A valve stem slides 62 mm without turning, to push and pull a wedge at 63 bar in water or steam. All heights are from its foot on the wedge, with the valve shut. The wedge's T-slot is 33 mm wide and 11 mm high, under lips 10 mm thick that leave a 17 mm mouth. A fixed bushing of 24.5 mm bore starts at 110 mm, where a 45° seat opens downwards to 29.5 mm; the stem must stop and seal there at full lift. Graphite packing for a 24 mm shaft lies from 133.5 to 158.5 mm. A bronze nut, Tr24 x 5 left-hand, turns between 258.5 and 324.5 mm. The stem sees 24 kN of push, or 26 kN of pull with 50 N m of twist. We need 1,500 a year.

I turn it from 304 bar, which resists the fluid, and grind the shank because the packing seals on it.

The foot is a round head 32 mm across and 10 mm high. Two flats above it leave a neck 16 mm wide, which fits the slot's mouth and stops the stem turning. Above the neck the full 32 mm returns, then a 45° cone runs in to 24 mm at 48.25 mm. After 62 mm of lift that cone lies on the bushing's seat.

The thread starts at 194 mm. With the valve open the nut's foot stands at 196.5 mm on the stem, so the nut is always fully engaged. The plain shank runs to 181 mm, 22.5 mm above the packing when shut, so no thread enters the rings.

The 18 mm relief below the thread is the weakest section: 26 kN and 50 N m give 127 MPa, against a yield of 205 MPa. At 340 mm long the stem stands 15.5 mm above the nut when shut.

The part in build123d (millimetres):

```python
"""Stem."""

from math import radians, tan
from build123d import *

FLANGE_D = 175
CHAMFER = 1
NECK_TOP = 126.5
STROKE = 62  # lifts the wedge clear of the bore
JOINT_GAP = 3
ROOF = 21
STEM_D, STEM_L, LEAD, FLANK = 24, 340, 5, 15
ROOT_D = 18.5
GROOVE_TIP = 1.8
THREAD_FOOT, RELIEF_W, SHANK_LEAD, CENTRE_D = 194, 8, 5, 5
HEAD_D, HEAD_H, HEAD_NECK, HEAD_NECK_H = 32, 10, 16, 12  # T-head
SLOT_FLOOR = 34
BUSH_HEAD_H = 9
BUSH_BORE = 24.5
BACKSEAT = 2.5
AXIS_Z = FLANGE_D / 2
BONNET_Z = AXIS_Z + NECK_TOP + JOINT_GAP
STEM_Z = AXIS_Z + SLOT_FLOOR
CONE_TOP = BONNET_Z + ROOF - BUSH_HEAD_H + BACKSEAT + (BUSH_BORE - STEM_D) / 2 - STROKE - STEM_Z
CENTRE_H = CENTRE_D / 2 / tan(radians(30))
UP = (Align.CENTER, Align.CENTER, Align.MIN)


def turned(outline, plane=Plane.XZ):
    """The solid of an outline of (radius, place along the axis); the axis is the plane's y."""
    with BuildPart(mode=Mode.PRIVATE) as solid:
        with BuildSketch(plane):
            with BuildLine():
                Polyline(*outline, close=True)
            make_face()
        revolve(axis=Axis(plane.origin, plane.y_dir))
    return solid.part


def thread_groove(root_d, mouth_d, foot, top):
    """The turns of a left-hand trapezoidal groove, from its root out to its mouth."""
    tip = GROOVE_TIP / 2
    mouth = tip + abs(mouth_d - root_d) / 2 * tan(radians(FLANK))
    section = Face(Wire.make_polygon([(root_d / 2, 0, -tip), (mouth_d / 2, 0, -mouth), (mouth_d / 2, 0, mouth), (root_d / 2, 0, tip)]))
    turn = Solid.sweep(section, Edge.make_helix(LEAD, LEAD, root_d / 2, lefthand=True), is_frenet=True)
    return [Pos(0, 0, foot + n * LEAD) * turn for n in range(int((top - foot) / LEAD) + 2)]


def two_flats(flats, foot, height):
    """What is cut away to leave two flats."""
    with BuildPart(mode=Mode.PRIVATE) as cut:
        with Locations((flats, 0, foot), (-flats, 0, foot)):
            Box(flats, 4 * flats, height, align=UP)
    return cut.part


def stem_outline():
    """Head, backseat cone, shank with its lead-in, thread relief and thread, as (radius, z)."""
    head, shank, root = HEAD_D / 2, STEM_D / 2, ROOT_D / 2
    relief = THREAD_FOOT - RELIEF_W
    return [(head - CHAMFER, 0), (head, CHAMFER), (head, CONE_TOP - head + shank), (shank, CONE_TOP), (shank, relief - SHANK_LEAD),
            (root - 0.25, relief), (root - 0.25, THREAD_FOOT), (shank, THREAD_FOOT), (shank, STEM_L - 3), (shank - 3, STEM_L)]


with BuildPart() as stem:
    add(turned([(0, 0), *stem_outline(), (CENTRE_D / 2, STEM_L), (0, STEM_L - CENTRE_H)]))
    add(two_flats(HEAD_NECK, HEAD_H, HEAD_NECK_H), mode=Mode.SUBTRACT)
    for turn in thread_groove(ROOT_D, STEM_D + 1, THREAD_FOOT - LEAD, STEM_L):
        add(turn, mode=Mode.SUBTRACT)

result = stem.part
```
